A knob should turn in 20 clicks of 5 to 20 mN m, and this spring makes them. Its seat is a fixed face, taken as zero, with two posts 0.7 mm in diameter, each 5.35 mm from the axis on opposite sides. Their ends are staked over the spring, into heads 1.1 mm in diameter. Below turns a plastic rotor with 20 radial valleys between 8 and 9 mm diameter: crests 0.2 mm below the seat, flanks at 35°, valley floors 0.63 mm below at the inner edge. The spring must rest in valleys at right angles to the line of posts. A fixed collar of 6.1 mm diameter stands in the middle, and there is 0.8 mm of free height above the seat's level away from the posts. The same force keeps the rotor down against 0.5 N from below. Life is 30,000 turns, or 600,000 clicks. 100,000 a year.

Two opposite bumps press evenly, so the rotor isn't pushed aside. I put both on one flat ring of 0.1 mm stainless 301 spring strip, since bronze would take a set at this bending.

The ring is 6.3 mm inside and 9.4 mm outside. Ears of 1.6 mm with 0.8 mm holes go over the posts, and the outline runs into them along tangents, without a notch to start a crack. One crease across the middle forms both bumps, with 45° sides and a 0.5 mm outside radius.

Free, the bumps reach 0.25 mm deeper than they can sit, and a crest lifts them another 0.32 mm. I estimate 0.5 N rising to 1.2 N each, to be tested along with fatigue. The round of a bump leaves the flank 0.09 mm before the top of its lift, at about 1.0 N. That gives 2 x 1.0 x tan 35° x 4 mm = 5.6 mN m, little above the 5 needed, though friction adds to it, and at least 1 N on the rotor.

The blank is pressed, pierced, tumbled to remove burrs and stress relieved.

CAD program (FreeCAD, mm):

```python
"""Detent spring. Drawn free: its two rounded bumps reach SPRING_PRELOAD deeper than they can sit in the rotor's valleys.

The seat, on which the spring's flat top rests, is at z = 4.7 here; the posts stand on the Y axis.
"""

from math import acos, cos, radians, sin, tan, pi
import FreeCAD as App
import Part
from FreeCAD import Vector

CEILING = 5.5
POST_R = 5.35
PULSES = 20  # one click each
RIDGE_ID = 8
RIDGE_TOP = 4.5
FLANK_ANGLE = 35
CREST_W = 0.04
SPRING_T, SPRING_ID, SPRING_OD, SPRING_Z, SPRING_PRELOAD = 0.1, 6.3, 9.4, 4.6, 0.25
SPRING_HOLE, SPRING_EAR, BUMP_R, BUMP_ANGLE = 0.8, 1.6, 0.4, 45
SPRING_HOLES = [(0, POST_R), (0, -POST_R)]


def rounded_line(points, radius):
    """An open wire through the points, with an arc at each corner."""
    edges, start = [], points[0]
    for before, corner, after in zip(points, points[1:], points[2:]):
        back, onward = (before - corner).normalize(), (after - corner).normalize()
        inward = (back + onward).normalize()
        half_angle = back.getAngle(onward) / 2
        setback = radius / tan(half_angle)
        arc_start, arc_end = corner + back * setback, corner + onward * setback
        arc_middle = corner + inward * (radius / sin(half_angle) - radius)
        edges.append(Part.LineSegment(start, arc_start).toShape())
        edges.append(Part.Arc(arc_start, arc_middle, arc_end).toShape())
        start = arc_end
    edges.append(Part.LineSegment(start, points[-1]).toShape())
    return Part.Wire(edges)


def bent_strip(points, thickness, radius, width):
    """A strip along a middle line of (y, z) points, with rounded bends."""
    middle = rounded_line([Vector(0, y, z) for y, z in points], radius + thickness / 2)
    y, z = points[0]
    x, t = width / 2, thickness / 2
    section = Part.makePolygon([
        Vector(-x, y, z - t),
        Vector(x, y, z - t),
        Vector(x, y, z + t),
        Vector(-x, y, z + t),
        Vector(-x, y, z - t),
    ])
    return middle.makePipeShell([section], True, False, 1)


def valley(radius):
    """Half width and depth of a detent valley at this radius."""
    half = radius * tan(radians(180 / PULSES)) - CREST_W / 2
    return half, half * tan(radians(FLANK_ANGLE))


def spring_line():
    """Middle line of the spring from ear to ear, over the V of its bumps."""
    middle, end = SPRING_Z + SPRING_T / 2, POST_R + SPRING_EAR
    seat = RIDGE_TOP - valley(RIDGE_ID / 2)[1] + (BUMP_R + SPRING_T) * (1 / cos(radians(FLANK_ANGLE)) - 1)
    depth = SPRING_Z - seat + SPRING_PRELOAD + (BUMP_R + SPRING_T / 2) * (1 / cos(radians(BUMP_ANGLE)) - 1)
    half = depth / tan(radians(BUMP_ANGLE))
    return [(-end, middle), (-half, middle), (0, middle - depth), (half, middle), (end, middle)]


def spring_outline():
    """A circle that runs out along its tangents to two ears, with no notch to gather stress."""
    turn = acos((SPRING_OD - SPRING_EAR) / 2 / POST_R)
    ear, rim = SPRING_EAR / 2, SPRING_OD / 2
    across, along = cos(pi / 2 - turn), sin(pi / 2 - turn)
    ear_x, ear_y = ear * across, POST_R + ear * along
    rim_x, rim_y = rim * across, rim * along
    return Part.Wire([
        Part.Arc(Vector(rim_x, -rim_y, 0), Vector(rim, 0, 0), Vector(rim_x, rim_y, 0)).toShape(),
        Part.LineSegment(Vector(rim_x, rim_y, 0), Vector(ear_x, ear_y, 0)).toShape(),
        Part.Arc(Vector(ear_x, ear_y, 0), Vector(0, POST_R + ear, 0), Vector(-ear_x, ear_y, 0)).toShape(),
        Part.LineSegment(Vector(-ear_x, ear_y, 0), Vector(-rim_x, rim_y, 0)).toShape(),
        Part.Arc(Vector(-rim_x, rim_y, 0), Vector(-rim, 0, 0), Vector(-rim_x, -rim_y, 0)).toShape(),
        Part.LineSegment(Vector(-rim_x, -rim_y, 0), Vector(-ear_x, -ear_y, 0)).toShape(),
        Part.Arc(Vector(-ear_x, -ear_y, 0), Vector(0, -POST_R - ear, 0), Vector(ear_x, -ear_y, 0)).toShape(),
        Part.LineSegment(Vector(ear_x, -ear_y, 0), Vector(rim_x, -rim_y, 0)).toShape(),
    ])


blank = Part.Face(spring_outline()).extrude(Vector(0, 0, CEILING))
blank = blank.cut(Part.makeCylinder(SPRING_ID / 2, CEILING))
for x, y in SPRING_HOLES:
    blank = blank.cut(Part.makeCylinder(SPRING_HOLE / 2, CEILING, Vector(x, y, 0)))
spring = bent_strip(spring_line(), SPRING_T, BUMP_R, 2 * SPRING_OD).common(blank)

result = spring
Part.show(result)
```
